The fourth axis of our robot arm needs the large wheel of its spur stage. It sits on the hollow input shaft of a bought reducer: 44.98 diameter, with a 6 mm key. Measure from that shaft's shoulder, which is 52 across. A circlip groove begins 14 mm out, and the shaft ends at 19. The clip is 52 over its outside. The mating pinion has 18 teeth, module 2, 20°, on a centre distance of 80; its teeth run from 1 mm behind the shoulder to 17 in front. A housing wall lies 2 mm behind the shoulder, and another wheel turns 20 mm in front of it. The bore of the housing is 136. Peak torque on the wheel is 76 N m, reversing, at up to 1,290 rpm in grease. It has to slide on by hand, since nothing can back the shaft against a press. 100 a year.

With 18 teeth on the pinion and 80 between centres, the wheel has 62. It is 128 over the tips, 4 clear of the housing all round.

I make the teeth 16 wide, so the pinion overlaps them by 1 mm at each end. The circlip leaves only 14 for the bore, so the front face has a recess of 60 diameter, 2 deep. The clip sits down in it and stays away from the next wheel.

The tooth force is 76 / 0.062 = 1.2 kN, about 90 MPa at the root. 16MnCr5, case-hardened, carries that easily and resists wear. The bore is 45.00, which slides over the shaft with 0.02 of play; the key takes the torque and retaining compound takes up the play. After turning, broaching, hobbing and hardening, bore and flanks are ground.

The model, in CadQuery:

```python
"""A4 wheel. z = 0 is the front face, with the recess; the face at z = 16 lies on the shaft's shoulder."""

import math
import cadquery as cq

SPUR_M = 2
SPUR_WHEEL = 62
SPUR_W = 16
WHEEL_4_BORE = 45
WHEEL_4_RECESS = 2
RECESS_D = 60
KEY_WIDTH, KEY_DEPTH = 6, 2.8
BACKLASH = 0.05
EDGE = 0.5


def tooth_flank(module, teeth, backlash):
    """(radius, half angle) up an involute flank of 20 degrees, from the root to the tip."""
    pitch, angle = module * teeth / 2, math.radians(20)
    base, root, tip = pitch * math.cos(angle), pitch - 1.25 * module, pitch + module
    involute = lambda a: math.tan(a) - a
    half = lambda r: (math.pi * module / 2 - backlash) / (2 * pitch) + involute(angle) - involute(math.acos(min(base / r, 1)))
    low = max(base, root + 0.3 * module)
    return [(root, half(low) + 0.12 * module / root), *((r, half(r)) for r in (low + (tip - low) * (k / 4) ** 1.3 for k in range(5)))]


def gear_outline(module, teeth):
    """A spur gear with a tooth on +x."""
    flank = tooth_flank(module, teeth, BACKLASH)
    (root, root_half), tip = flank[0], flank[-1][0]
    at = lambda r, a: (r * math.cos(a), r * math.sin(a))
    step = 2 * math.pi / teeth
    outline = cq.Workplane("XY").moveTo(*at(root, -root_half))
    for k in range(teeth):
        mid = k * step
        up, down = [at(r, mid - a) for r, a in flank], [at(r, mid + a) for r, a in flank[::-1]]
        outline = (
            outline.lineTo(*up[1])
            .spline(up[2:], includeCurrent=True)
            .threePointArc(at(tip, mid), down[0])
            .spline(down[1:-1], includeCurrent=True)
            .lineTo(*down[-1])
            .threePointArc(at(root, mid + step / 2), at(root, mid + step - root_half))
        )
    return outline.close()


# The recess and the bore, with a lead-in on every outside corner
recess_r, bore_r = RECESS_D / 2, WHEEL_4_BORE / 2
bore = (
    cq.Workplane("XZ")
    .polyline([
        (0, 0),
        (recess_r + EDGE, 0),
        (recess_r, EDGE),
        (recess_r, WHEEL_4_RECESS),
        (bore_r + EDGE, WHEEL_4_RECESS),
        (bore_r, WHEEL_4_RECESS + EDGE),
        (bore_r, SPUR_W - EDGE),
        (bore_r + EDGE, SPUR_W),
        (0, SPUR_W),
    ])
    .close()
    .revolve(360, (0, 0, 0), (0, 1, 0))
)

# Broached in the hub, toward +x
keyway = cq.Workplane("XY").box(bore_r + KEY_DEPTH, KEY_WIDTH, SPUR_W, centered=(False, True, False))

result = gear_outline(SPUR_M, SPUR_WHEEL).extrude(SPUR_W).cut(bore).cut(keyway)
```
